- Keeps cables off a hot turning drum where they run along an arm to a hollow pivot. Arm, drum and guard tilt together through 93°, which twists the cables in the pivot.
- Datum: the arm's flat face, and on it the pivot's axis; "ahead" is toward the drum's mouth.
- The cable opening in the arm is 42 mm across, on the axis.
- Nine cables arrive from behind, side by side: two of 6.5 mm, one of 6, one of 3.4 and five of 3.
- The drum's surface, up to 250 °C, is 35 mm off the face at 40 mm behind the axis, 17 mm at the axis, 14 mm at 15 mm ahead and 12 mm at 40 mm ahead.
- The arm is 4 mm stainless steel, 64 mm wide, and ends in a half round of 32 mm radius about the axis.
- No load but the cables' own spring; some damp.
- Yearly need: 500.

Laid side by side, the cables take 2 × 6.5 + 6 + 3.4 + 5 × 3 = 37.4 mm. A U-channel 60 mm wide outside gives them 57.6 mm, with slack to fan out toward the pivot. Inside it is 8.3 mm deep, so the 6.5 mm cables lie in a single layer.

The depth outside is 9.5 mm. The cable opening reaches 21 mm ahead of the axis, and the channel runs as far: if it ended at 15, the opening's front 6 mm would lie bare, and a slack cable could bulge out there onto the drum. At 21 mm ahead the drum is 13.2 mm off the face, which leaves 3.7 mm of running gap. Taken on to 40 mm ahead, the channel would have only 2.5 mm, so it stops at 21. Rearward it runs to 40 mm behind the axis, 61 mm in all.

It is 1.2 mm 304 stainless, laser cut, with two bends. That stands the drum's heat and welds straight to the arm by its two free edges. The seams end 11 mm ahead of the axis, where the arm's round end leaves the edges; the last 10 mm stands free. The cables' spring presses their insulation on both ends of the channel, where square cut edges would bite into it, so the sheet is deburred all round and the ends are rounded to 0.5 mm before welding.

The model, in CadQuery:

```python
"""Cable guard. The arm's face is y = 0, with the drum toward +y; z runs ahead from the channel's rear end, so the pivot's axis is at x = 0, z = 40."""

import cadquery as cq

SKIN = 1.2
GUARD_DEPTH, GUARD_V, GUARD_W = 9.5, 30, (-40, 21)  # a channel on the left arm keeps the cables off the drum, as far ahead as their opening reaches
GUARD_EDGE = 0.5  # rounds both ends, where the cables press

length = GUARD_W[1] - GUARD_W[0]

inside = (
    cq.Workplane("XY")
    .box(2 * (GUARD_V - SKIN), GUARD_DEPTH - SKIN, length, centered=(True, False, False))
    .edges("|Z and >Y")
    .fillet(SKIN)
)
guard = (
    cq.Workplane("XY")
    .box(2 * GUARD_V, GUARD_DEPTH, length, centered=(True, False, False))
    .edges("|Z and >Y")
    .fillet(2 * SKIN)
    .cut(inside)
)
guard = guard.faces("<Z or >Z").edges("not <Y").fillet(GUARD_EDGE)  # without the edges that lie on the arm's face

result = guard
```
